People lift a mine robot by its four corners, and a laser scanner rides high at its front. One part on each of the two decks serves both. Datum: the middle of the deck's top face.

- It is welded to the aluminium deck at the deck's two ends, x ±284.
- Hands need a hold beyond both ends. Each lifts 153 N; stay within x ±530.
- The scanner's bracket straddles it near x 434 with a notch 25.6 mm wide. The bracket's height is cut to suit.
- The scanner looks out from 79 mm above the deck upward, and nothing here may stand in its view.
- Fingers and straps should pass under the middle.
- Wet and muddy surroundings; two a year.

One arch reaches over the deck and down past both ends, so a single length of tube gives the holds and the scanner's perch. I use 25.4 mm square 6061-T6 tube with a 1.2 mm wall. The flat sides suit the bracket's notch and the welds.

The tube is rolled to one radius, 939 mm on its centre line, with no separate bends to match. Its underside meets the deck at x ±284 and clears it by 44.6 mm in the middle. The crown is 70 mm above the deck, under the scanner's view.

The ends reach x ±512. Lifting there gives 153 × (512 − 284) = 35 N m at the weld. With its rounded corners the section modulus is 860 mm³, so the stress is 41 MPa, which leaves room for the metal that welding softens.

CAD program (build123d, mm):

```python
"""Rail. X runs along the deck and Z up. The origin is on the tube's centre line at the crown:
57.3 mm above the deck's top face, and 38 mm from the deck's middle toward the other deck."""

import math
from build123d import *

POD_Z = 284
POD_TOP = 284
POD_H = 236
RAIL = 25.4
RAIL_WALL = 1.2
RAIL_CORNER = 2
RAIL_CROWN = 590
RAIL_TIP_X = 512
RAIL_RISE = RAIL_CROWN - RAIL - POD_Z - POD_H  # its underside lies on both ends of the deck
RAIL_R = (POD_TOP**2 + RAIL_RISE**2) / (2 * RAIL_RISE) + RAIL / 2
RAIL_ANGLE = math.degrees(math.asin(RAIL_TIP_X / (RAIL_R + RAIL / 2)))

centre = Axis((0, 0, -RAIL_R), (0, 1, 0))
with BuildPart() as part:
    with BuildSketch(Plane((0, 0, -RAIL_R), x_dir=(0, 1, 0), z_dir=(polar(1, RAIL_ANGLE)[0], 0, polar(1, RAIL_ANGLE)[1]))):
        with Locations((0, RAIL_R)):
            RectangleRounded(RAIL, RAIL, RAIL_CORNER)
            RectangleRounded(RAIL - 2 * RAIL_WALL, RAIL - 2 * RAIL_WALL, RAIL_CORNER - RAIL_WALL, mode=Mode.SUBTRACT)
    revolve(axis=centre, revolution_arc=2 * RAIL_ANGLE)

result = part.part
```
